Top block of a vertical ball-screw axis; it carries the motor and steadies the screw. 60 a year.

Datum: x = 0 on the screw, y = 0 behind the 12 mm back plate (front is negative), z = 0 at the plate's lower end.
- Back plate: 98 wide, top at z 190, M5 screws at x ±38, z 163 and 181.
- Screw axis: y -42. Upper bearing 19 x 5 from z 141.5; the screw ends at 159.
- Servo above: 60 square, pilot 50, four M5 on a 70 circle, shaft 14 x 30, peak 1.9 N m.
- Coupling: 30 diameter, z 147 to 181; clamp screws at x 10, z 154 and 174, reached from the front.
- Slide below: rises to z 137, with horns at x ±26 to ±48, y -73 to -59, up to z 171.
- Head plate: 76 wide, screwed to the slide's front at y -73; at every height it stands before the coupling.
- M8 x 1 switch at (40, -35), looking down from z 156.
- Side plates: M4 at y -46, z 172.

Motor and screw must share one line, so pilot, coupling space and bearing seat are bored from above in one set-up. The part is milled from one piece of 6061. The screw ends at z 159 and the shaft is 30 mm long; with 1 mm between their ends, the motor's face comes to z 190, level with the back plate.

The coupling turns in a 36 mm bore with 3 mm around it. Two 10 mm holes in the front let a key reach its clamp screws while the head plate is off; once fitted, it covers them, so the coupling is tightened first. The bearing drops into a 19 mm seat on a ledge with a 16 mm hole.

The middle reaches down to z 140, 3 mm above the slide. Pockets in the front corners let the horns rise, with 2 mm beside them and 3 mm above. They end at z 174, just under the motor's threads.

The side ears start at z 154. The switch threads into the top 16 mm of one, and below that its hole opens to 9 mm.

The part in build123d (millimetres):

```python
"""Z top block."""

import math
from build123d import *

def grid(us, vs):
    return [(u, v) for u in us for v in vs]


def pair(half, middle=0):
    return (middle - half, middle + half)


PITCH = {3: 0.5, 4: 0.7, 5: 0.8, 6: 1, 8: 1.25, 10: 1.5}
CLEAR = {3: 3.4, 4: 4.5, 5: 5.5, 6: 6.6, 8: 9, 10: 11}
LEAD_IN = 0.5
SERVO = 60
SERVO_PILOT = 50
SERVO_HOLES = grid(pair(24.75), pair(24.75))  # 70 circle
Z_W, Z_H, Z_BASE_T, Z_FRONT = 98, 190, 12, -72
Z_SCREW_Y = -42
Z_AXIS = [(0, Z_SCREW_Y)]
Z_TOP = 140
Z_TOP_EAR = 154
Z_TOP_SCREWS = grid(pair(38), (163, 181))
Z_TOP_BEARING = (10, 19, 5)
Z_TOP_SEAT = Z_TOP + 1.5
SLIDE_H = 60
HORN_X, HORN_Y, HORN_Z = 26, -59, 64  # the slide's horns: inner side, back, and top measured from the slide's middle
SIDE_SCREW_YS, SIDE_SCREW_ZS = (-46, -6), (8.5, 172)
Z_SWITCH_AT = (40, -35)
ALONG = {"X": (0, 90, 0), "Y": (-90, 0, 0), "Z": (0, 0, 0)}
CUT = Mode.SUBTRACT


def point(axis, spot, along):
    """The point at `along` on an axis; spot gives its other two coordinates in the order x, y, z."""
    u, v = spot
    return {"X": (along, u, v), "Y": (u, along, v), "Z": (u, v, along)}[axis]


def shifted(spots, du=0, dv=0):
    return [(u + du, v + dv) for u, v in spots]


def block(xs, ys, zs, mode=Mode.ADD):
    with Locations((sum(xs) / 2, sum(ys) / 2, sum(zs) / 2)):
        Box(*(abs(b - a) for a, b in (xs, ys, zs)), mode=mode)


def boss(axis, spots, d, start, end, mode=Mode.ADD):
    with Locations(*[point(axis, spot, (start + end) / 2) for spot in spots]):
        Cylinder(d / 2, abs(end - start), rotation=ALONG[axis], mode=mode)


def holes(axis, spots, d, start, end):
    boss(axis, spots, d, start, end, CUT)


def tapped(axis, spots, d, face, depth, pitch=None):
    """Blind threads, with the tap drill three pitches deeper; depth has the sign of the way in."""
    pitch = pitch or PITCH[d]
    holes(axis, spots, d, face, face + depth)
    holes(axis, spots, round(d - pitch, 1), face, face + depth + math.copysign(3 * pitch, depth))


def seat(axis, spot, d, face, end):
    """A bore for a bearing or a pilot, with its lead-in."""
    holes(axis, [spot], d, face, end)
    way = math.copysign(1, end - face)
    with Locations(point(axis, spot, face + way * LEAD_IN / 2)):
        Cone(d / 2 + LEAD_IN * (way > 0), d / 2 + LEAD_IN * (way < 0), LEAD_IN, rotation=ALONG[axis], mode=CUT)


def side_threads(spots):
    tapped("X", spots, 4, Z_W / 2, -9)
    tapped("X", spots, 4, -Z_W / 2, 9)


with BuildPart() as top:
    block(pair(Z_W / 2), (Z_FRONT, -Z_BASE_T), (Z_TOP_EAR, Z_H))
    block(pair(SERVO / 2), (Z_FRONT, -Z_BASE_T), (Z_TOP, Z_H))
    with BuildSketch(Plane.XY.offset(Z_TOP)), Locations(*grid(pair(Z_W / 2), [Z_FRONT])):  # room for the slide's horns
        RectangleRounded(Z_W - 2 * HORN_X + 4, 2 * (HORN_Y - Z_FRONT + 4), 6.5)
    extrude(amount=HORN_Z - SLIDE_H / 2, mode=CUT)
    seat("Z", *Z_AXIS, SERVO_PILOT, Z_H, Z_H - 4)
    holes("Z", Z_AXIS, 36, Z_H, Z_TOP + 6)
    seat("Z", *Z_AXIS, Z_TOP_BEARING[1], Z_TOP + 6, Z_TOP_SEAT)
    holes("Z", Z_AXIS, 16, Z_TOP_SEAT, Z_TOP)
    holes("Y", grid([10], (Z_TOP + 14, Z_TOP + 34)), 10, Z_FRONT, Z_SCREW_Y)  # for the coupling's key
    tapped("Z", shifted(SERVO_HOLES, 0, Z_SCREW_Y), 5, Z_H, -11)
    holes("Z", [Z_SWITCH_AT], 8, Z_H, Z_H - 16)
    holes("Z", [Z_SWITCH_AT], CLEAR[8], Z_TOP_EAR, Z_H - 16)
    tapped("Y", Z_TOP_SCREWS, 5, -Z_BASE_T, -12)
    side_threads([(SIDE_SCREW_YS[0], SIDE_SCREW_ZS[1])])

result = top.part
```
